- Job: closes the tail of a pool robot below its hood and clamps a rubber drain flap.
- Datum: x from the centre plane, y rearward from the chassis bulkhead's rear face, z up from the pool floor.
- Bulkhead: about 3 mm thick, with two 7.8 mm holes at x ±40, z 30.
- Flap: 1.5 mm thick, x ±71, z 21 to 69, with 7.3 mm holes on the same centres. It is to be gripped along z 30 and must swing rearward by 15° above z 38.
- Side frames: flat seats at x ±101 with sockets 8.1 mm wide and 2.5 mm deep at y 9, z 44. A 3.5 mm thread-forming screw comes inward through each. The frames' rims begin at x ±93.4.
- Hood: lower edge at z 55.7, outer face at y 22. In the middle a drain slot, 134 mm wide at this edge and 124 mm at its top, rises to z 62; the water that passes the flap leaves there.
- Loads: the grip on the flap, and knocks. The tracks reach further back.
- Chlorinated water; 40,000 a year.

The strip has to close a gap, hold a flap and take screws from both ends, so one injection moulding in PP-GF30 does all three. The glass-filled PP stays stable in water.

A 2.5 mm wall follows the tail from z 17 to 55.3, which leaves 0.4 mm under the hood, and 6.7 mm at its drain slot. It is 186 mm long and clears each frame by 0.4 mm.

A rib along z 30 ends 1.3 mm from the bulkhead and squeezes the 1.5 mm flap by 0.2 mm. Two hollow pegs, 7.5 mm at the tip, pass through the flap into the bulkhead's holes. They are thicker than the flap's holes, so the flap stays on while the strip is fitted.

At each end a lug carries a boss out to x ±101, where it enters the frame's socket. These bosses lie across the mould's opening direction, so each needs a slide. Two small ribs stand above the top edge at x ±40. They stop the flap at about 31°, before its edge can drop into the drain slot.

CAD program (FreeCAD, mm):

```python
"""Rear strip. x and z are as in the brief; y = 0 lies 156 mm ahead of the bulkhead's rear face."""

import math
import FreeCAD as App
import Part
from FreeCAD import Vector

WALL = 2.5
DRAFT = 0.7
BOSS_D = 8
PILOT_D = 2.7
FLAP_T = 1.5
CASSETTE_OUT = 103.5
CHASSIS_HALF = 93
BULKHEAD_Y = 156
STRIP_PROFILE, STRIP_LOW = [(177.5, 55.3), (169, 22.5, 6), (156.3, 16)], 17
STRIP_PEG, STRIP_SCREW = (40, 30), (165, 44)  # x, z of the pegs in the bulkhead; y, z of the screws through the side frames


def tan(degrees):
    return math.tan(math.radians(degrees))


def prism(x0, x1, z0, z1, start, end):
    """An oblong drawn out along y from start to end, widening by the draft."""
    sections = []
    for y, g in ((start, 0), (end, (end - start) * tan(DRAFT))):
        corners = [(x0 - g, z0 - g), (x1 + g, z0 - g), (x1 + g, z1 + g), (x0 - g, z1 + g), (x0 - g, z0 - g)]
        sections.append(Part.makePolygon([Vector(u, y, v) for u, v in corners]))
    return Part.makeLoft(sections, True, True)


def pin(d, start, axis, draft=DRAFT):
    """A round boss or core pin of diameter d at its start, narrowing by the draft; a negative draft widens it."""
    return Part.makeCone(d / 2, d / 2 - axis.Length * tan(draft), axis.Length, start, axis)


def pilot(start, axis, d=PILOT_D):
    """The cored hole for a thread-forming screw, with its lead-in."""
    depth = axis.Length
    along = axis / depth
    r = d / 2 + 0.04
    lead_in = Part.makeCone(d / 2 + 0.5, r, 0.5, start - along * 0.1, along)
    bore = Part.makeCone(r, r - depth * tan(0.55), depth - 0.4, start + along * 0.4, along)
    return [lead_in, bore]


def strip_body(depth, half=CHASSIS_HALF):
    """All that lies ahead of the strip's outer face, less depth, drawn across the robot."""
    top, knee, foot = [Vector(-half, p[0], p[1]) for p in STRIP_PROFILE]
    radius = STRIP_PROFILE[1][2] - depth
    up, down = (top - knee).normalize(), (foot - knee).normalize()
    angle = up.getAngle(down)
    corner = knee + (up + down) * (depth / math.sin(angle))
    a = corner + up * (radius / math.tan(angle / 2))
    b = corner + down * (radius / math.tan(angle / 2))
    middle = corner + (up + down).normalize() * (radius / math.sin(angle / 2) - radius)
    arc = Part.Arc(a, middle, b).toShape()
    rest = Part.makePolygon([b, corner + down * 28, Vector(-half, 130, 8), Vector(-half, 130, 90), corner + up * 68, a])
    return Part.Face(Part.Wire([arc] + rest.Edges)).extrude(Vector(2 * half, 0, 0))


(x, z), (screw_y, screw_z) = STRIP_PEG, STRIP_SCREW
face, tip, seat = BULKHEAD_Y + FLAP_T - 0.2, BULKHEAD_Y - 4, CASSETTE_OUT - WALL

# the rib that clamps the drain flap, its pegs, and a lug at each end
ribs = prism(-72, 72, z - 0.7, z + 0.7, face, 180)
for side in (1, -1):
    peg = pin(BOSS_D - 0.5, Vector(side * x, tip, z), Vector(0, 180 - tip, 0), -DRAFT)
    x0, x1 = sorted((side * (CHASSIS_HALF - 2.2), side * (CHASSIS_HALF - 0.3)))
    lug = prism(x0, x1, screw_z - 7, screw_z + 7, screw_y - 6, 180)
    ribs = ribs.multiFuse([peg, lug])
ribs = ribs.common(strip_body(WALL / 2))

low_y, high_z = STRIP_PROFILE[2][0], STRIP_PROFILE[0][1]
strip = Part.makeBox(200, 190 - low_y, high_z - STRIP_LOW, Vector(-100, low_y, STRIP_LOW))
strip = strip.common(strip_body(0)).cut(strip_body(WALL, 100))
strip = strip.fuse(ribs)
for side in (1, -1):
    points = [(171.5, 46), (174, 46), (175.5, 54), (174.5, 61), (171.5, 61), (171.5, 46)]
    tab = Part.Face(Part.makePolygon([Vector(side * x - 0.8, u, v) for u, v in points])).extrude(Vector(1.6, 0, 0))
    screw = Vector(side * seat, screw_y, screw_z)
    boss = pin(BOSS_D - 0.2, screw, Vector(side * (CHASSIS_HALF - 1 - seat), 0, 0), -DRAFT)
    strip = strip.multiFuse([tab, boss])
    strip = strip.cut(pin(BOSS_D - 3.6, Vector(side * x, tip, z), Vector(0, 15, 0)))
    for core in pilot(screw, Vector(side * (CHASSIS_HALF - 4 - seat), 0, 0)):
        strip = strip.cut(core)

result = strip.removeSplitter()
Part.show(result)
```
